- Joins the upper and lower skins of a drone's wing along the nose, from inside.
- Datum: the foremost point of the wing's section.
- Both skins are ABS, 0.9 mm thick. They meet edge to edge at the nose, on a level line through the datum.
- The nose is blunt: 6 mm back, the wing is already about 25 mm deep outside.
- Each strip lies between two ribs with 165 mm clear between them.
- It is bonded to both skins, and the seam is filled and painted afterwards.
- Loads: airflow and knocks in handling. Strong sun and light rain outside.
- 160 a year.

Two 0.9 mm edges that only butt give glue almost nothing to hold. The strip puts a lap behind them, so each skin is bonded on its inner face.

It has to fit a blunt, uneven curve closely. Sintered PA12 takes that curve straight from the wing's section, with no forming tool.

The outside is set 0.18 mm inside the skins for the glue. The wall is 1 mm, enough to hold both edges in line while the seam is filled. The strip ends 6 mm behind the nose. Because the nose is so blunt, that short depth still wraps far up and down on each side of the seam.

Its length is 164.4 mm, which leaves 0.3 mm at each rib, so it drops in without trimming.

CAD program (CadQuery, mm):

```python
"""Leading edge strip. Laps the seam between the wing's skins, from rib to rib.

The foremost point of the wing's section is at y = -126, z = 0. x runs along the span from the strip's middle, y aft and z up.
"""

import cadquery as cq

BOND = 0.18
WEB = 1.5
SKIN = 0.9
LINER = 1
WING_LE = -126
CHORD = 244
UPPER = [(0, 0), (0, 24), (55, 58), (175, 46), (CHORD, 1)]
LOWER = [(0, 0), (0, -23), (28, -22), (88, 1), (CHORD, -1.4)]
RIB_PITCH = 166.5
NOSE_STRIP = 6


def foil_curve(side, inset):
    """Points of the wing's upper (1) or lower (-1) surface from the nose back, inset from the paint."""
    curve = cq.Edge.makeBezier([cq.Vector(WING_LE + s, z, 0) for s, z in (UPPER if side > 0 else LOWER)])
    spots = [*((k / 20) ** 2 for k in range(20)), 0.96, 1]
    return [curve.positionAt(t) + curve.tangentAt(t).cross(cq.Vector(0, 0, side)) * inset for t in spots]


def foil(inset):
    """The wing's section, inset; it ends short of the trailing edge, where the skins meet."""
    top, under = (foil_curve(side, inset)[:-1] for side in (1, -1))
    return cq.Workplane("YZ").spline([*top[:0:-1], *under]).close()


half_span = (RIB_PITCH - WEB) / 2 - 0.3

strip = (
    foil(SKIN + BOND)
    .extrude(half_span)
    .cut(foil(SKIN + BOND + LINER).extrude(half_span))
    .cut(
        cq.Workplane(origin=(0, WING_LE + NOSE_STRIP, 0))
        .box(half_span, CHORD, CHORD, centered=(False, False, True))
    )
    .mirror("YZ", union=True)
)

result = strip
```
